In the front cap of an air cylinder, this ring holds a floating cushion seal and closes the cap's hollow round it. Take the shoulder of its seat as zero, positive toward the piston. The seat is 43.6 mm in diameter and open at 8.5 mm, where a rubber bumper 38 to 48.5 mm across lands; bypass air must still get out from under that bumper. It comes up a groove in the seat's wall, 0.7 mm deep and about 6 mm wide, which the ring must leave open. Below zero there is a free hollow 36 mm across. The seal needs a groove 33 mm in diameter and 7 mm wide, and a 25 mm sleeve passes through it. Air at 10 bar from the hollow can push the ring toward the piston with π/4 × (43.6² − 25²) × 1.0 = 1.0 kN. We need 10,000 a year.

Every surface is round and the press diameter must be true, so it is turned, from 6061-T6 tube.

The rim is 43.68 mm across, 0.08 mm over its seat, with a short taper to start it. About 7 mm of full diameter grips; its hold against 1.0 kN is to be tested by pushing it out. There is no feature that needs aligning, so it can go in at any angle.

The seal's groove runs from 0 to 7 mm. A 35.4 mm boss reaches 1.5 mm below the shoulder and forms the groove's lower wall, with a 26.5 mm bore that clears the sleeve by 0.75 mm a side. On the piston side a 1 mm lip, 29 mm in bore, lets the seal snap in and then keeps it.

The top ends at 8 mm, 0.5 mm below the stop face. This leaves the bypass a way out under the bumper.

The model, in CadQuery:

```python
"""Cushion housing. Closes the front cap's hollow and carries the cushion seal. The bypass runs past it in the cap, so it goes in at any angle.
z = 0 is the cap's mounting face and +z points toward the piston; the seat's shoulder, the brief's zero, is at z = 27."""

import cadquery as cq

CAP_LEN = 29.5
SPIGOT_LEN = 6
SPIGOT_END = CAP_LEN + SPIGOT_LEN
HOUSING_SEAT_D, HOUSING_FLOOR = 43.6, 27
HOUSING_D, HOUSING_BORE, HOUSING_MOUTH = HOUSING_SEAT_D + 0.08, 26.5, 29
HOUSING_BOSS_D, HOUSING_START = 35.4, HOUSING_FLOOR - 1.5
HOUSING_TOP = SPIGOT_END - 0.5  # sunk, so that the bumper leaves the bypass open
CUSHION_GROOVE_D, CUSHION_GROOVE = 33, (27, 34)
PRESS_RIM = [(HOUSING_D / 2 - 0.3, HOUSING_FLOOR), (HOUSING_D / 2, HOUSING_FLOOR + 0.8), (HOUSING_D / 2, HOUSING_TOP)]
HOUSING_BOSS = [(HOUSING_BOSS_D / 2 - 0.3, HOUSING_START), (HOUSING_BOSS_D / 2, HOUSING_START + 0.3), (HOUSING_BOSS_D / 2, HOUSING_FLOOR)]
HOUSING_INSIDE = [(HOUSING_MOUTH / 2 + 0.4, HOUSING_TOP), (HOUSING_MOUTH / 2, HOUSING_TOP - 0.4), (HOUSING_MOUTH / 2, CUSHION_GROOVE[0]), (HOUSING_BORE / 2, CUSHION_GROOVE[0]), (HOUSING_BORE / 2, HOUSING_START)]


def groove(d, start, end):
    """A disc that cuts a square groove down to its floor, d, from the bore."""
    return cq.Workplane("XY").workplane(offset=start).circle(d / 2).extrude(end - start)


housing = (
    cq.Workplane("XZ")
    .polyline([*HOUSING_BOSS, *PRESS_RIM, *HOUSING_INSIDE])
    .close()
    .revolve(360, (0, 0, 0), (0, 1, 0))
    .cut(groove(CUSHION_GROOVE_D, *CUSHION_GROOVE))
)

result = housing
```
